The robot's head stands on a short column. Mist rises inside it, and people see it from all sides.

Datum: the top of a flat 5 mm foot plate, on the column's axis. The head's floor, 3 mm thick, rests on the column 251 mm above. Foot plate and head floor may be drilled anywhere near their edges, and tools reach both.

Outside, the column must match its neighbours: 156 mm square with 44 mm corner radii. Inside, these need room: a 75 mm pipe in the middle, a 110 mm manifold in the top 37 mm, four screw heads of 8.5 mm on a 130 mm circle at the foot, in line with the flat sides, and a round pilot under the head, 150.2 mm across and 2 mm deep.

Worst load: 100 N sideways, 346 mm above the datum. Surfaces get wiped with disinfectant. We build 200 a year.

The section is the same from end to end, so an extrusion gives the shape and the screw fixings at once. A rolled and welded tube would show its seam and still need brackets. A year takes only about 50 m of profile, so the die is a real cost, accepted for the look.

The wall is 2.5 mm. It leaves 151 mm inside, which takes the head's 150.2 mm pilot.

Screws go where there is space to spare: in the corners. Four ports stand 84 mm from the axis and are tapped M5, 15 mm deep, at both ends. They clear the manifold and the screw heads at the foot.

The side load makes 100 x 346 = 34.6 N m at the foot. Ports 119 mm apart share it as 34,600 / (2 x 119) = 145 N each, little for an M5.

6063-T6 extrudes with a fine surface. Each piece is sawn to 251 mm, tapped and powder-coated, with the threads masked.

The model, in CadQuery:

```python
"""Column."""

import cadquery as cq

PLATE = 5
SHOULDER_TOP = 899
COLUMN_W, COLUMN_R, COLUMN_TOP = 156, 44, 1155
COLUMN_WALL = 2.5
PORT_R = 84
COLUMN_H, PORT_THREAD = COLUMN_TOP - SHOULDER_TOP - PLATE, 15


def rounded_column(width, radius):
    return cq.Workplane("XY").rect(width, width).extrude(COLUMN_H).edges("|Z").fillet(radius)


def holes(z, d, depth):
    return cq.Workplane("XY", origin=(0, 0, z)).polarArray(PORT_R, 45, 360, 4).circle(d / 2).extrude(depth)


column = rounded_column(COLUMN_W, COLUMN_R).cut(
    rounded_column(COLUMN_W - 2 * COLUMN_WALL, COLUMN_R - COLUMN_WALL)
)

boss = (
    cq.Workplane("XY")
    .moveTo(PORT_R + 6, -5)
    .lineTo(PORT_R + 6, 5)
    .lineTo(PORT_R, 5)
    .threePointArc((PORT_R - 5, 0), (PORT_R, -5))
    .close()
    .extrude(COLUMN_H)
)
for angle in (45, 135, 225, 315):
    column = column.union(boss.rotate((0, 0, 0), (0, 0, 1), angle))

column = column.cut(holes(0, 4.2, COLUMN_H))
for z, way in ((0, 1), (COLUMN_H, -1)):
    column = column.cut(holes(z, 5, way * PORT_THREAD))

result = column
```
